The winding of our wind generator is potted in resin in a shut mould. We need a layer for each face that keeps the coils off the mould, so that no copper ends up bare toward the magnets, which pass 1.2 mm away.

All sizes are from the generator's axis. The mould's flat faces are 145.5 mm across; outside that the rim steps up. Nine coils lie 40° apart. Along its middle, each has its inner leg from 31.5 to 43.2 mm radius, then an open eye out to 62.1 mm. Resin must be able to run from the centre over that inner leg into the eye. Six bushes, 7.9 mm thick, stand on a 56 mm circle, midway between coils, and reach both mould faces.

The winding's heat, up to 55 W, leaves through these faces, so keep the layer thin. Two go into each generator: 6,000 a year.

Woven glass suits this layer: it insulates, stands the winding's heat, and lets the resin soak through, so it becomes part of the casting. At 0.3 mm it holds the coils off the mould and adds little to the path of the heat. It is flat, so a steel-rule die cuts it in one stroke.

The outside is 145.5 mm, the full flat face of the mould. The opening in the middle has nine straight sides, 32.3 mm from the axis, which clear the bushes by 0.3 mm.

From each corner of the opening a notch 2 mm wide runs out to 48 mm radius. It crosses the coil's inner leg and ends 4.8 mm inside the eye, so the resin has a channel as deep as the cloth. Without it, the cloth would lie pressed between coil and mould there, and the eye would fill only through the weave.

The pattern is symmetrical, so the same piece turned over serves the other face.

CAD program (build123d, mm):

```python
"""Stator cloth."""

from build123d import *

BEAD_BORE = 145.5
COILS = 9
COIL_PITCH = 360 / COILS
CLOTH_T, CLOTH_D, CLOTH_BORE = 0.3, BEAD_BORE, 68  # the cloths keep the coils off the mould
FEED_W, FEED_END = 2, 48  # through a notch in each cloth, the resin runs over a coil's nose into its eye


def ring_of(circle, count, start=0.0):
    return [Rot(0, 0, start + 360 * k / count) * Pos(circle / 2, 0, 0) for k in range(count)]


def cloth_bore():
    notch = ((CLOTH_BORE / 2, -1), (FEED_END, -1), (FEED_END, 1), (CLOTH_BORE / 2, 1))
    return [(place * Pos(x, s * FEED_W / 2)).position for place in COIL_PLACES for x, s in notch]


COIL_PLACES = ring_of(0, COILS, -COIL_PITCH / 2)

with BuildPart() as cloth:
    with BuildSketch():
        Circle(CLOTH_D / 2)
        Polygon(*cloth_bore(), align=None, mode=Mode.SUBTRACT)
    extrude(amount=CLOTH_T)

result = cloth.part
```
